Fingers push this knob to switch the magnetic base of a small probe positioner on and off. It sits on the end of a flat lever that swings level, close above a steel plate.

Measured from the pin's axis and the lever's underside:

- Lever: 5 mm wide and 2 mm thick, its end rounded to 2.5 mm radius about a 2.5 x 8 mm dowel pin.
- Below: the steel plate, at -4.75 mm.
- Above: another hand knob passes over at 8.75 mm.
- Beside: the base's corners come within 6.6 mm of the pin's axis, toward the lever's pivot.
- Load: up to 15 N sideways, either way.
- The lever's end must not be felt by the fingers.
- Quantity: 360 a year.

Fingers need a tall knob, but only 13.5 mm lie between the plate and the knob that passes above. This one therefore runs from 2 mm below the lever's underside to 8.5 mm above it. That leaves 2.75 mm over the plate and 0.25 mm under the other knob. At 9.5 mm across it clears the base's corners by 6.6 - 4.75 = 1.85 mm.

It is turned from 6061-T6 aluminium bar, then slotted from one side. The slot is 2.1 mm high and stops 0.1 mm past the lever's end, so 2.15 mm of metal covers the middle of that end. At the slot's two inner corners the wall thins to 0.35 mm, but it stays closed, and fingers feel no edge.

The dowel is pressed in from below, through the lever. About 2 mm of knob holds it under the slot and 4 mm above, so a sideways push loads it on both sides of the lever. Its hole is blind, and the top stays whole, with a 1 mm radius round its edge.

The part in build123d (millimetres):

```python
"""Magnet knob. From the lever's underside; the lever enters from +x."""

from build123d import *

Z = Vector(0, 0, 1)
CUT = Mode.SUBTRACT
PRESS = 0.02  # off the hole for a pressed dowel
SMALL_PIN_D = 2.5  # ISO 2338
ROTOR_T = 2
LEVER_W = 5
LEVER_KNOB_D, LEVER_KNOB_SPAN = 9.5, (-2, 8.5)
LEVER_PIN_L, LEVER_SLOT_END = 8, -LEVER_W / 2 - 0.1


def seat(at, out=Z):
    """A place whose z points along out."""
    return Location(Plane(origin=at, z_dir=out))


def outline(*corners):
    """A polygon through corners (u, v) or (u, v, radius)."""
    area = sum(a[0] * b[1] - b[0] * a[1] for a, b in zip(corners, corners[1:] + corners[:1]))
    with BuildSketch() as sketch:
        Polygon(*[c[:2] for c in corners[:: 1 if area > 0 else -1]], align=None)
        for u, v, radius in (c for c in corners if len(c) == 3 and c[2]):
            fillet(sketch.vertices().sort_by_distance((u, v, 0))[0], radius)
    return sketch.sketch


def slot(at, length, width, angle=0):
    with BuildSketch() as sketch:
        with Locations(at):
            SlotOverall(length, width, rotation=angle)
    return sketch.sketch


def prism(axis, span, sketch, mode=Mode.ADD):
    """Extrudes a sketch along an axis; it is drawn in y, z for "x", in x, z for "y" and in x, y for "z"."""
    low, high = sorted(span)
    plane = {"x": Plane.YZ.offset(low), "y": Plane.XZ.offset(-high), "z": Plane.XY.offset(low)}[axis]
    extrude(plane * sketch, amount=high - low, dir=plane.z_dir, mode=mode)


def turned(*profile, mode=Mode.ADD):
    """Revolves corners (r, z) about z."""
    revolve(Plane.XZ * outline(*profile), Axis.Z, mode=mode)


def drill(places, along, d, depth):
    with Locations(*[seat(at, along) for at in places]):
        Cylinder(d / 2, depth, align=(Align.CENTER, Align.CENTER, Align.MIN), mode=CUT)


def pin_seat(places, along, d, depth):
    """Reamed under size, for pressed ISO 2338 dowels."""
    drill(places, along, d - PRESS, depth)


r, (under, top) = LEVER_KNOB_D / 2, LEVER_KNOB_SPAN
with BuildPart() as knob:
    turned((0, under), (r, under, 0.4), (r, top, 1), (0, top))
    prism("x", (LEVER_SLOT_END, r), slot((0, ROTOR_T / 2), LEVER_W + ROTOR_T + 0.1, ROTOR_T + 0.1), CUT)
    pin_seat([(0, 0, under)], Z, SMALL_PIN_D, LEVER_PIN_L)

result = knob.part
```
